A hand lever charges a circuit breaker's springs in strokes of 50°, and a fixed stop must end the stroke both ways. The stop stands in a 10 mm hole of a 4.76 mm steel frame, 34 mm from the lever's pivot, and reaches into an arc slot 8.4 mm wide in an arm that lies 34.2 to 39 mm from the frame's inner face; between 9 and 15 mm from that face another lever passes 7.5 mm from the stop's axis. The operator may pull with 200 N at 208 mm from the pivot, on a ship that vibrates all the time, and we need 1,000 stops a year.

Leverage makes this a heavily loaded pin: 200 N × 208 / 34 = 1.2 kN, acting 36.6 mm from the frame. That is about 45 N m at the root. A 10 mm spigot pressed into thin plate would see 450 MPa there and work loose.

So a shoulder is drawn against the frame by an M8 nut, and the joint carries the moment by its clamping force. Tipping over the edge of the 14 mm shoulder needs 45 N m / 7 mm = 6.4 kN to resist it, or 227 MPa in the 6 mm neck behind the thread. C45 takes that without hardening.

The shank stays 14 mm thick for 33.8 mm, almost up to the arm, and bends with 167 MPa. At 16 mm it would touch the passing lever. Only the last 6.8 mm is turned down to 8 mm for the slot, where the load acts less than 3 mm from the step. All of it is turned from bar.

CAD program (build123d, mm):

```python
"""Handle stop. Takes the hand's 200 N, six times over, at both ends of the stroke."""

from build123d import *

LINK_T = 4.76
PRESS = 0.04
PLAY = 0.24
RELIEF_R = 0.5
PITCH = {3: 0.5, 4: 0.7, 5: 0.8, 6: 1, 8: 1.25, 10: 1.5, 16: 4}  # 16: a trapezoidal thread
HEXAGON = {6: (10, 4, 5.2), 8: (13, 5.3, 6.8), 10: (16, 6.4, 8.4)}  # across flats, head, nut
WASHER = {5: (5.3, 10, 1), 6: (6.4, 12, 1.6), 8: (8.4, 16, 1.6), 12: (13, 24, 2.5)}
MECH_X = 56
RATCHET_X = 32
CUT = Mode.SUBTRACT
CARRIER_X, DRIVE_LINK_X, ARM_X = (RATCHET_X + LINK_T / 2 - k * (LINK_T + PLAY) for k in (1, 2, 3))


def outline(*corners):
    """A polygon; a corner's third number is its radius."""
    points = [c[:2] for c in corners]
    if sum(a[0] * b[1] - a[1] * b[0] for a, b in zip(points, points[1:] + points[:1])) < 0:
        points.reverse()
    with BuildSketch() as s:
        Polygon(*points, align=None)
        for c in corners:
            if len(c) > 2 and c[2]:
                fillet(s.vertices().sort_by_distance((*c[:2], 0))[0], c[2])
    return s.sketch


def circles(d, *centres):
    with BuildSketch() as s:
        with Locations(*(centres or [(0, 0)])):
            Circle(d / 2)
    return s.sketch


def spindle(start, *steps, bore=0, lead=0.4):
    """Revolves steps of (diameter, length) about Z, with a lead-in at both ends."""
    z, points = start, []
    for d, length in steps:
        points += [(d / 2, z), (d / 2, z + length)]
        z += length
    first, last = points[0][0], points[-1][0]
    if lead:
        points = [(first - lead, start), (first, start + lead), *points[1:-1], (last, z - lead), (last - lead, z)]
    revolve(Plane.XZ * outline((bore / 2, start), *points, (bore / 2, z)), Axis.Z)


def turned(start, *steps, bore=0, lead=0.4, reliefs=()):
    """reliefs: diameter and place of round undercuts, into which the grinding wheel runs out at a shoulder."""
    with BuildPart() as p:
        spindle(start, *steps, bore=bore, lead=lead)
        for d, z in reliefs:
            revolve(Plane.XZ * circles(2 * RELIEF_R, (d / 2, z)), Axis.Z, mode=CUT)
    return p.part


def bolted_stud(thread, plate, *steps, reliefs=()):
    """A stud that is loaded far from its plate, whose face is z = 0: its spigot is pressed in, and a nut draws its shoulder tight."""
    run_out, spigot = 1.5 * PITCH[thread], plate - 0.5
    tail = WASHER[thread][2] + HEXAGON[thread][2] + 0.5
    return turned(-spigot - run_out - tail, (thread, tail), (thread - 1.6 * PITCH[thread], run_out), (thread + 2 + PRESS, spigot), *steps, reliefs=reliefs)


result = bolted_stud(8, LINK_T, (14, MECH_X - ARM_X - LINK_T / 2 - 2 * PLAY), (8, LINK_T + 2))
```
